Around the 50 mm cylinder of a bottle jack, this shell holds 0.17 litre of oil at air pressure, of which the piston draws 0.13 litre. Its foot stands on a flat rubber ring in a recess 72.5 mm across, and 139 mm above that recess's floor a screwed cap presses a second ring, 52.2 mm inside and 59.2 mm outside, onto its top, with a 52 mm spigot reaching down through it; both rings are squeezed to 1.2 mm. An 8 mm rubber filler plug goes in at the back above the oil, the handle's socket swings past 37.5 mm from the axis, and 4,000 a year go to damp workshops.

The shell is wide at the foot and necks in under the cap. Spinning it from one DC01 disc gives that shape without a seam to leak, and at 4,000 a year needs no drawing dies. The sheet is 2 mm, since there is no pressure to hold.

At 72 mm outside it enters the recess and clears the socket by 1.5 mm. Inside, the 68 mm bore round a 50 mm cylinder gives 1,668 mm², so oil up to the filler hole's lower edge, 101 mm above the foot, makes 0.17 litre.

The length is 139 - 2 x 1.2 = 136.6 mm, which squeezes both rings correctly. The shoulder has a 13 mm outside radius, generous enough to spin. Facing its crown leaves a flat land nearly 3 mm wide for the upper ring, and the neck is bored to 52.5 mm to pass the spigot. The 8 mm filler hole is drilled 105 mm up, and the outside is painted.

The model, in FreeCAD:

```python
"""Reservoir."""

import FreeCAD as App
import Part
from FreeCAD import Vector

seat_z = 39
gasket_gap = 1.2
shell_d, shell_t, shell_r, shell_faced = 72, 2, 13, 1.5
fill_d, fill_z = 8, 105  # oil filler at the back, above the shell's foot
cap_z = 178
spigot_d = 52
neck_d = spigot_d + 0.5
shell_len = cap_z - seat_z - 2 * gasket_gap


def rounded_cylinder(r, h, fillet_r):
    """Cylinder standing on z = 0 with its top edge rounded."""
    body = Part.makeCylinder(r, h)
    top = [e for e in body.Edges if abs(e.CenterOfMass.z - h) < 1e-4]
    return body.makeFillet(fillet_r, top)


blank_len = shell_len + shell_faced
shell = rounded_cylinder(shell_d / 2, blank_len, shell_r)
shell = shell.cut(rounded_cylinder(shell_d / 2 - shell_t, blank_len - shell_t, shell_r - shell_t))

# face the top, then open the neck
shell = shell.cut(Part.makeBox(shell_d, shell_d, 2 * shell_faced, Vector(-shell_d / 2, -shell_d / 2, shell_len)))
shell = shell.cut(Part.makeCylinder(neck_d / 2, blank_len))

# oil filler, drilled through the wall from 1 mm outside it
shell = shell.cut(Part.makeCylinder(fill_d / 2, 1 + 4, Vector(0, shell_d / 2 + 1, fill_z), Vector(0, -1, 0)))

result = shell.removeSplitter()
Part.show(result)
```
